Two of these keep the tool plate of a cylinder straight, so 3,000 a year are needed. Distances run from the floor of the plate's seat, retracted.
- Plate: seat 24 mm across, 2 mm deep; an M10 screw reaches 16.3 mm into the rod, which must be held against turning.
- Two bronze bushes, about 25.02 mm bore when pressed in, from 32 to 62 mm and from 124 to 154 mm. The rod moves 80 mm outward and must never leave the second one.
- A wiper touches at 14.5 mm; its free lip is 24.2 mm, and the rod's plate end is pushed through it.
- Side load 104 N a rod at the tool face, 10 mm ahead of the datum; bending there at most 0.05 mm, extended.
- By 60 °C the bushes' pitch has grown 0.06 mm against the plate's.
- Room behind ends at 265 mm. Some 230 km a year in cardboard dust.

To stay in the second bush the rod must reach 154 + 80 = 234 mm; I make it 236 mm.

Ground to 24.94 mm, it has 0.08 mm of play, enough for the 0.06 mm of growth. Extended, the load acts 137 mm ahead of the first bush's centre, and the rod bends about 0.04 mm. The stress there is 104 × 137 / 1,523 = 9 N/mm², so stiffness and wear decide, not strength.

For 230 km a year in dust I take stainless 420, turned, induction hardened clear of the thread and ground centreless.

At the plate end a 23.9 mm neck, 12 mm long, fits the seat and slips through the wiper's free lip. A 15° ramp leads to the full diameter at 13.9 mm, just before the wiper's place. Flats 21 mm across on the neck take a spanner, off the running surface. The M10 thread is 19 mm deep.

The part in build123d (millimetres):

```python
"""Guide rod."""

import math
from collections import namedtuple
from build123d import *

Thread = namedtuple("Thread", "d pitch core")
M10 = Thread(10, 1.5, 8.5)
DRILL_POINT = 140
EDGE = 0.4  # edge break
LEAD_IN = 0.5
SEAL_LEAD_ANGLE = 30  # where a seal enters
ROD_LEAD_ANGLE = 15  # where a rod enters a lip
YOKE_T, YOKE_GAP = 12, 5
FRONT_T = 25
HOUSING_H, REAR_T = 140, 22
ROD_OVERHANG = 42
Z_FRONT = YOKE_T + YOKE_GAP + FRONT_T  # the housing's front end
Z_REAR = Z_FRONT + HOUSING_H
ROD_D = 25
ROD_CHAMFER = 0.6
GUIDE_PLAY = 0.06
RUN_OUT = 4  # drilled beyond a blind thread
RodEnd = namedtuple("RodEnd", "neck flats length")
GUIDE_ROD_END = RodEnd(23.9, 21, 12)
ROD_THREAD = 19
YOKE_RECESS = 2
Z_RODS = YOKE_T - YOKE_RECESS
GUIDE_ROD_L = Z_REAR + REAR_T + ROD_OVERHANG - Z_RODS


def facing(point, normal):
    """A place on a face, with z out of the metal."""
    return Plane(origin=point, z_dir=normal).location


def half_section(*points):
    """An outline of (radius, z), to revolve about z."""
    return Face(Wire.make_polygon([(r, 0, z) for r, z in points]))


def ramp(across, angle=SEAL_LEAD_ANGLE):
    """Length of a seal's lead-in."""
    return across / math.tan(math.radians(angle))


def tip(d):
    """Length of a drill's point."""
    return d / 2 / math.tan(math.radians(DRILL_POINT / 2))


def hole(*steps, mouth=0.0, pointed=False, for_seal=False):
    """Cuts a hole of (diameter, depth) steps at the current locations, with a chamfered mouth."""
    top = ramp(mouth) if for_seal else mouth
    points = [(0, 0)] + ([(steps[0][0] / 2 + mouth, 0)] if mouth else [])
    for d, depth in steps:
        points += [(d / 2, -top), (d / 2, -depth)]
        top = depth
    points.append((0, -top - (tip(steps[-1][0]) if pointed else 0)))
    add(Solid.revolve(half_section(*points), 360, Axis.Z), mode=Mode.SUBTRACT)


def tapped(thread, depth):
    hole((thread.d, depth), (thread.core, depth + RUN_OUT), mouth=LEAD_IN, pointed=True)


def rod_neck(end, d):
    """A rod's yoke end: the neck, and the ramp that lifts the lips onto diameter d."""
    neck = end.neck / 2
    return [(neck - EDGE, 0), (neck, EDGE), (neck, end.length), (d / 2, end.length + ramp(d / 2 - neck, ROD_LEAD_ANGLE))]


end = GUIDE_ROD_END
d = ROD_D - GUIDE_PLAY
length = GUIDE_ROD_L
edge = ROD_CHAMFER

with BuildPart() as rod:
    revolve(half_section((0, 0), *rod_neck(end, d), (d / 2, length - edge), (d / 2 - edge, length), (0, length)), Axis.Z)
    # Thread for the yoke screw, and spanner flats
    with Locations(facing((0, 0, 0), (0, 0, -1))):
        tapped(M10, ROD_THREAD)
    with PolarLocations(end.flats / 2, 2):
        Box(d, d, end.length, align=(Align.MIN, Align.CENTER, Align.MIN), mode=Mode.SUBTRACT)

result = rod.part
```
